- Holds a gearmotor and the inner shoulder bearing of a mannequin's waving arm at a fixed distance.
- Datum: the shoulder axis, and the plate's left face, on which both units mount.
- Bearing: two M6 bolts 48 apart, one above the other. Its inner ring, 18 mm across, turns close to the plate.
- Motor: spindle 156 mm below and 25 ahead of the shoulder axis; three M6 screws on a 50.8 mm circle, one straight above the spindle; a 22 mm snout passes through.
- Support: an upright steel web, its front face 45 mm behind the axis. Three M6 screws come through it from behind, 125, 155 and 185 mm below the axis and 21 mm to the left of the datum face.
- Load: a rod running 50 mm to the right of the datum face pulls shoulder and crank together, with up to 1.15 kN when the arm jams.
- The chest wall is 81 mm ahead of the axis at the motor's height.
- 150 a year.

The rod pulls motor and shoulder toward each other, so both sit on one plate and the inner bearing's share of that pull closes inside it instead of passing through the chest frame. The spindle's place can hardly shift either, which keeps the arm's swing right without adjustment.

The plate is laser-cut from 4 mm S355, with all hole positions from one cut, and zinc-plated. Since the rod runs 50 mm beside it, a jam also tries to tip the motor out of the plate's plane, with 1.15 kN x 50 mm = 57 N m. A foot 88 mm long, bent up beside the motor, stiffens the plate there and takes the three screws.

The screws come from behind, so the foot carries clinch nuts in 8.7 mm holes. The bearing's hole is 20 mm, 1 mm clear of its ring all round; the snout's is 22.4. Above the motor the plate narrows toward the bearing.

The model, in CadQuery:

```python
"""Motor plate. The origin lies on the shoulder axis, in the plate's right face: x up, y forward, z to the left. The brief's datum face is at z = 4.
SHOULDER and SPINDLE are in the mannequin's own frame, x forward and z up."""

import math
import cadquery as cq

SHOULDER_X = 30
SHOULDER_Z = 1455
POST_D = 30
MOTOR_PLATE_T = 4
CLEAR = {4: 4.5, 5: 5.5, 6: 6.6}  # clearance holes
BRACKET_TOP = 1345
MOTOR_PLATE_Y, MOTOR_PLATE_FOOT, MOTOR_PLATE_SCREW_Y, MOTOR_PLATE_SCREW_Z = -10, 36, 15, (1270, 1300, 1330)
MOTOR_PLATE_Z, MOTOR_PLATE_FRONT = 1257, 94
CLINCH_HOLE = 8.7
CENTRES = 158
CENTRES_LEAN = 9
MOTOR_BOLT_CIRCLE = 50.8
MOTOR_SNOUT = (22, 14)
BEARING_BOLTS = 48
BEARING_RING_D = 18


def pointing(angle):
    """The direction in the side view that lies so many degrees forward of straight down."""
    return cq.Vector(math.sin(math.radians(angle)), 0, -math.cos(math.radians(angle)))


SHOULDER = cq.Vector(SHOULDER_X, 0, SHOULDER_Z)
SPINDLE = SHOULDER + pointing(CENTRES_LEAN) * CENTRES

BEARING_EAR = BEARING_BOLTS / 2 + 13
SPINDLE_AT = (SPINDLE.z - SHOULDER_Z, SPINDLE.x - SHOULDER_X)
FOOT_SETBACK = 2 * MOTOR_PLATE_T
FOOT_START = -POST_D / 2 + FOOT_SETBACK - SHOULDER_X
FOOT_X = (MOTOR_PLATE_Z - SHOULDER_Z, BRACKET_TOP - SHOULDER_Z)


def flat_plate():
    front = MOTOR_PLATE_FRONT - SHOULDER_X
    return (
        cq.Workplane("XY")
        .polyline([(FOOT_X[0], FOOT_START), (FOOT_X[1], FOOT_START), (BEARING_EAR, -22), (BEARING_EAR, 25), (FOOT_X[1], front), (FOOT_X[0], front)])
        .close()
        .extrude(MOTOR_PLATE_T)
        .edges("|Z")
        .filter(lambda e: e.Center().y > FOOT_START + 1)
        .fillet(14)
        .faces(">Z")
        .workplane(origin=(0, 0, 0))
        .hole(BEARING_RING_D + 2)
        .pushPoints([(-BEARING_BOLTS / 2, 0), (BEARING_BOLTS / 2, 0)])
        .hole(CLEAR[6])
        .center(*SPINDLE_AT)
        .hole(MOTOR_SNOUT[0] + 0.4)
        .polarArray(MOTOR_BOLT_CIRCLE / 2, 0, 360, 3)
        .hole(CLEAR[6])
    )


FOOT_L = FOOT_X[1] - FOOT_X[0]


def foot():
    """The flange with its right-angle bend, of inside radius MOTOR_PLATE_T."""
    outside = FOOT_START - FOOT_SETBACK
    inside = outside + MOTOR_PLATE_T
    flange = (
        cq.Workplane("YZ", origin=(FOOT_X[0], 0, 0))
        .moveTo(FOOT_START, 0)
        .radiusArc((outside, FOOT_SETBACK), FOOT_SETBACK)
        .lineTo(outside, MOTOR_PLATE_FOOT)
        .lineTo(inside, MOTOR_PLATE_FOOT)
        .lineTo(inside, FOOT_SETBACK)
        .radiusArc((FOOT_START, MOTOR_PLATE_T), -MOTOR_PLATE_T)
        .close()
        .extrude(FOOT_L)
    )
    holes = (
        cq.Workplane("XZ", origin=(0, FOOT_START, 0))
        .pushPoints([(z - SHOULDER_Z, MOTOR_PLATE_SCREW_Y - MOTOR_PLATE_Y) for z in MOTOR_PLATE_SCREW_Z])
        .circle(CLINCH_HOLE / 2)
        .extrude(FOOT_SETBACK + 1)
    )
    return flange.cut(holes)


result = flat_plate().union(foot())
```
